We need the horizontal members that tie together the heads of four legs under a robot. The legs are 140 mm square tubes at 680 mm centres, so 540 mm is free between their faces. A 32 mm steel plate, faced to 30 mm under the base, lies on legs and rails and is welded to both.

Eight M20 screws hold the robot's base to that plate. Two of them come through above each rail, 250 mm either side of its middle and 10 mm outside the legs' centre line. They stand 2 mm below the plate, and the tap that cuts their threads goes deeper.

When the robot swings, each leg's head is pushed sideways with about 5 kN, and bends the rail's end by up to 2.7 kN·m. Indoor use. 1,600 a year.

The rail has to keep the leg heads square and carry the plate at the same height as the legs. I take S235 square tube, 140 × 140 × 10 mm, sawn to 540 mm. It matches the legs' width, so its outer faces lie flush with theirs, and S235 welds without preheating. Only the upper and lower walls meet the legs' flats, though. The side walls end at the legs' 15 mm corner radius, where a gap opens from 1 mm at the wall's inside to 15 mm at its outside; it must be filled with weld over the wall's whole thickness.

The section modulus is about 200,000 mm³, so 2.7 kN·m bends it by about 14 MPa. Stiffness, not strength, is what the wall buys.

Two 25 mm holes go through the upper wall only, 20 mm from each end and 10 mm off the centre line. They give room to the tap and to the ends of the M20 screws. An 8 mm hole in the middle of one side wall lets hot air out while the closed tube is welded.

The part in FreeCAD (millimetres):

```python
"""Pedestal rail, built standing on one end: Z runs along it, its upper wall faces +Y, and +X points to the pedestal's inside."""

import FreeCAD as App
import Part
from FreeCAD import Vector

PEDESTAL_W = 820
TUBE = 140
TUBE_WALL = 10
TUBE_R = 15
BASE_BOLT = (250, 350)


def both(v):
    return (-v, v)


def rounded_bar(width, radius, length):
    bar = Part.makeBox(width, width, length, Vector(-width / 2, -width / 2, 0))
    corners = [e for e in bar.Edges if abs(e.CenterOfMass.z - length / 2) < 1e-4]
    return bar.makeFillet(radius, corners)


def drilled(origin, way, d, depth):
    """A drill of diameter d that enters at origin, where way points out of the metal."""
    return Part.makeCylinder(d / 2, depth + 1, origin + way, way * -1)


LEG_SPOT = (PEDESTAL_W - TUBE) / 2
RAIL_L = PEDESTAL_W - 2 * TUBE
RAIL_CUTS = [drilled(Vector(TUBE / 2, 0, RAIL_L / 2), Vector(1, 0, 0), 8, TUBE_WALL + 1)]  # vent
RAIL_CUTS += [drilled(Vector(LEG_SPOT - BASE_BOLT[1], TUBE / 2, RAIL_L / 2 + z), Vector(0, 1, 0), 25, TUBE_WALL + 1)
              for z in both(BASE_BOLT[0])]  # room for tap and base screws

tube = rounded_bar(TUBE, TUBE_R, RAIL_L)
tube = tube.cut(rounded_bar(TUBE - 2 * TUBE_WALL, TUBE_R - TUBE_WALL, RAIL_L))
for drill in RAIL_CUTS:
    tube = tube.cut(drill)

result = tube
Part.show(result)
```
